A perching quadcopter, built ten times a year for indoor flight, needs a lower chassis that joins its inflated cross to what hangs below. From the cross's centre, x forward, in mm: the arms leave at 45° with root radius 18 and flat seams 28 to each side, each lifting with 10 N at 152; the cross is 50 high at its centre and presses down with 45 N; M3 pillars rise at 46 on both axes; a 42 x 104 x 34 battery lies across, over two fingers 38 wide that run along x at y ±20; a valve block has M3 threads at (-74, ±10) and a vent at (-69, 5). Below, a 22 mm pump motor lies along y at x -36.5 and a circuit board centred on (-70, 0) has holes 26 by 34 apart, while two 4 mm hoses pass forward above at (42, ±12).

Arms, battery, air supply and fingers all meet here, so one printed piece saves a stack of brackets. PA12 powder printing makes the hollow bay and the curved cradles together, without a mould.

Four spokes, 18 mm wide and 4 mm thick, end in cradles 53 mm out. Where the stiffening rib starts, at 37 mm, full thrust bends a spoke with at most 10 N x 115 mm, which gives 24 MPa. PA12 breaks at about 45. At 3 mm the stress would be 43 MPa.

Each cradle has a ledge under both seams and a tunnel for a cable tie, which holds the arm square.

The bay is 42.6 mm wide inside, with 2 mm walls. It is 103.6 mm long, so the battery stands slightly proud and its strap presses on it. The floor is two soles 3 mm thick, and one strap round each holds a finger without piercing it.

Behind, a 44 mm wide shelf takes valves above and pump below. Screw heads at the pillars are sunk 1.8 mm, clear of battery and pump.

CAD program (build123d, mm):

```python
"""Grasper plate. It holds the frame above, in four cradles that keep the arms square to the chassis, and the fingers below, on the floor of the battery's bay.
A shelf behind the bay carries the air supply.
The origin lies on the plate's underside, 29 below the cross's centre."""

import math
from build123d import *

UP = (Align.CENTER, Align.CENTER, Align.MIN)
CLOTH_T = 0.3  # woven nylon
LINER_T = 0.25  # polyurethane-coated nylon
FILM_T = 0.25
SEAM_W = 10  # cloth outside the frame's double row of stitches, which runs along the foot of the tube
STRAP_T = 1
FINGER_W = 38
FINGER_Y = FINGER_W / 2 + STRAP_T + 0.1
FINGER_STRAP_W = 38  # all that is held flat; the rest of the finger is free to coil
SEAM_Z = 5.1  # where the two liners meet
FLANGE_TOP = SEAM_Z + LINER_T + CLOTH_T
FOLD_GAP = 0.1
HEM_GAP = 0.05
BLADDER_FLOOR, BLADDER_T = FLANGE_TOP + HEM_GAP + CLOTH_T, 4 * FILM_T + 2 * FOLD_GAP
BLADDER_ROOF = BLADDER_FLOOR + BLADDER_T
FINGER_TOP = BLADDER_ROOF + CLOTH_T
BATTERY_W = 42
BATTERY_L = 104
BATTERY_H = 34
GRASPER_T, EAR_L, SPOKE_W, HEAD_SINK = 4, 6, 18, 1.8
BAY_WALL, BAY_PLAY, BAY_HEADROOM, SOLE_T = 2, 0.3, 1.5, 3  # two foam pads fill the headroom, and keep the pack off the screws in the roof
BAY_HALF, BAY_L = BATTERY_W / 2 + BAY_PLAY + BAY_WALL, BATTERY_L - 0.4  # the pack stands proud, so that its strap presses on it
BAY_WINDOW, BAY_WINDOW_PITCH = (22, 13), 30
SHELF_X, SHELF_W = -89, 44  # the air supply's shelf, behind the bay
RIB_T, RIB_H, RIB_X = 6, 5, 37  # from each spoke up to its cradle
EYE_X, EYE_Y, EYE_Z, EYE_L, EYE_D = 42, 12, 3.1, 4, 4.2
ARM_ANGLES = (45, 135, 225, 315)
ROOT_R = 18
HUB_H = 25  # half the height of the centre, which leans on this plate with 15 to 45 N
CRADLE_X, CRADLE_L, CRADLE_T, CRADLE_FOOT, CRADLE_HALF = 53, 10, 2.5, 14, ROOT_R + SEAM_W + 0.3  # each arm's root is tied into a cradle on the grasper plate
BATTERY_Z = FINGER_TOP + SOLE_T + STRAP_T  # it lies on the fingers' two straps
GRASPER_Z = BATTERY_Z + BATTERY_H + BAY_HEADROOM
TIE_W, TIE_T = 3.6, 1.2
CORNERS = ((1, 1), (-1, 1), (-1, -1), (1, -1))
FRAME_SPACER_R = 46
FRAME_SPACERS = [(FRAME_SPACER_R, 0), (0, FRAME_SPACER_R), (-FRAME_SPACER_R, 0), (0, -FRAME_SPACER_R)]  # in the crotches
PUMP_X = -36.5
PUMP_MOTOR_D = 22
PUMP_TIES = (-7, -16)
DRIVER_X = -70
DRIVER_BOSS_D = 5.6
DRIVER_BOSS_H = 4
DRIVER_PILOT = 1.8
DRIVER_HOLES = [(17 * i, 13 * j) for i, j in CORNERS]
MANIFOLD_AT = (-74, 0, -90)
VALVE_PITCH = 10
VALVE_PORT_Y = 5
VALVE_X = {name: (k - 1.5) * VALVE_PITCH for k, name in enumerate(("frame", "dump", "finger", "suction"))}
EXHAUST, EXHAUST_HOLE = (VALVE_X["dump"], VALVE_PORT_Y), 5  # this port runs through, over a hole in the shelf
MANIFOLD_SCREWS = ((-VALVE_PITCH, 0), (VALVE_PITCH, 0))  # M3


def post(x, y, z0, z1, d, mode=Mode.ADD):
    with Locations((x, y, min(z0, z1))):
        Cylinder(d / 2, abs(z1 - z0), align=UP, mode=mode)


def battery_bay():
    """A tunnel under the plate, open at both ends. Its floor is two soles, one for each finger's strap."""
    height, inside = GRASPER_Z - FINGER_TOP, BAY_HALF - BAY_WALL
    with BuildPart() as bay:
        with BuildSketch(Plane.XZ):  # its edges fall back, so that a filled finger has room beside the strap
            half = [(inside - 1, -height), (BAY_HALF, SOLE_T - height), (BAY_HALF, 0)]
            Polygon(*half, *[(-x, z) for x, z in reversed(half)], align=None)
            with Locations((0, SOLE_T - height)):
                Rectangle(2 * inside, height, align=(Align.CENTER, Align.MIN), mode=Mode.SUBTRACT)
        extrude(amount=BAY_L / 2, both=True)
        with BuildSketch(Plane.XY.offset(-height)):
            Rectangle(FINGER_STRAP_W + 2, 2 * FINGER_Y - FINGER_W)  # both straps pass between the soles
            with GridLocations(0, 2 * FINGER_Y + FINGER_W + BATTERY_L, 1, 2):
                Rectangle(4 * BAY_HALF, BATTERY_L)
            with GridLocations(0, 2 * FINGER_Y, 1, 2):
                RectangleRounded(FINGER_STRAP_W - 12, FINGER_W - 20, 4)
        extrude(amount=SOLE_T, mode=Mode.SUBTRACT)
        with BuildSketch(Plane.YZ):
            with Locations((0, -BAY_WINDOW[1] / 2 - GRASPER_T)):
                with GridLocations(BAY_WINDOW_PITCH, 0, 3, 1):
                    RectangleRounded(*BAY_WINDOW, 4)
        extrude(amount=BAY_HALF, both=True, mode=Mode.SUBTRACT)
        chamfer([e for e in bay.edges().filter_by(Axis.Z) if abs(abs(e.center().X) - inside) < 0.01 and abs(e.center().Y) > BAY_L / 2 - 0.01], 0.8)  # leads the pack in
    return bay.part


def placed(x, y, angle, u, v):
    """The point u, v of something that lies at x, y and is turned by angle."""
    c, s = math.cos(math.radians(angle)), math.sin(math.radians(angle))
    return x + u * c - v * s, y + u * s + v * c


MANIFOLD_HOLES = [placed(*MANIFOLD_AT, *at) for at in MANIFOLD_SCREWS]
DRIVER_SCREWS = [placed(DRIVER_X, 0, 90, *at) for at in DRIVER_HOLES]

with BuildPart() as cradle:  # about the arm's axis, with a shelf under each flap
    with BuildSketch(Plane.YZ):
        Circle(ROOT_R + CRADLE_T)
        Rectangle(2 * CRADLE_HALF, 2 * (CLOTH_T + CRADLE_T))
        Rectangle(CRADLE_FOOT, HUB_H, align=(Align.CENTER, Align.MAX))
        Circle(ROOT_R, mode=Mode.SUBTRACT)
        with Locations((0, -CLOTH_T)):
            Rectangle(4 * ROOT_R, 2 * ROOT_R, align=(Align.CENTER, Align.MIN), mode=Mode.SUBTRACT)
    extrude(amount=CRADLE_L / 2, both=True)
    with BuildSketch(Plane.XZ):  # a rib along its spoke
        Polygon((RIB_X - CRADLE_X, -HUB_H), (-CRADLE_L / 2, -HUB_H), (-CRADLE_L / 2, RIB_H - HUB_H), align=None)
    extrude(amount=RIB_T / 2, both=True)
with BuildPart() as tunnel:  # for the root tie
    with BuildSketch(Plane.YZ):
        Circle(ROOT_R + CRADLE_T + TIE_T + 0.4)
        Circle(ROOT_R + CRADLE_T, mode=Mode.SUBTRACT)
        Rectangle(4 * ROOT_R, ROOT_R, mode=Mode.SUBTRACT)
    extrude(amount=TIE_W / 2 + 0.5, both=True)
with BuildPart() as plate:
    with BuildSketch():
        Rectangle(2 * BAY_HALF, BAY_L)
        RectangleRounded(-SHELF_X, SHELF_W, 2, align=(Align.MAX, Align.CENTER))
        RectangleRounded(FRAME_SPACER_R + EAR_L, 2 * EYE_Y + EYE_D + 4, 4, align=(Align.MIN, Align.CENTER))
        for angle in ARM_ANGLES[:2]:
            Rectangle(2 * CRADLE_X + CRADLE_L, SPOKE_W, rotation=angle)
        with Locations(*FRAME_SPACERS, *MANIFOLD_HOLES):
            Circle(1.7, mode=Mode.SUBTRACT)
        with Locations(placed(*MANIFOLD_AT, *EXHAUST)):
            Circle(EXHAUST_HOLE / 2, mode=Mode.SUBTRACT)
        with Locations(*[(PUMP_X + side * (PUMP_MOTOR_D + TIE_T + 0.4) / 2, y) for side in (1, -1) for y in PUMP_TIES]):
            Rectangle(TIE_T + 0.4, TIE_W + 1, mode=Mode.SUBTRACT)
    extrude(amount=GRASPER_T)
    add(battery_bay())
    with Locations((0, 0, GRASPER_T + HUB_H)):
        with PolarLocations(CRADLE_X, 4, ARM_ANGLES[0]):
            add(cradle.part)
            add(tunnel.part, mode=Mode.SUBTRACT)
    with BuildSketch(Plane.YZ.offset(EYE_X)):
        with Locations(*[(side * EYE_Y, GRASPER_T + EYE_Z) for side in (1, -1)]):
            Circle(EYE_D / 2 + 1.5)
            Rectangle(EYE_D + 3, EYE_D, align=(Align.CENTER, Align.MAX))
            Circle(EYE_D / 2, mode=Mode.SUBTRACT)
    extrude(amount=EYE_L / 2, both=True)
    for x, y in FRAME_SPACERS:  # the heads lie below the surface, clear of the pack and the pump
        post(x, y, 0, HEAD_SINK, 6.5, Mode.SUBTRACT)
    for x, y in DRIVER_SCREWS:
        post(x, y, -DRIVER_BOSS_H, 0, DRIVER_BOSS_D)
        post(x, y, -DRIVER_BOSS_H, GRASPER_T - 1.5, DRIVER_PILOT, Mode.SUBTRACT)

result = plate.part
```
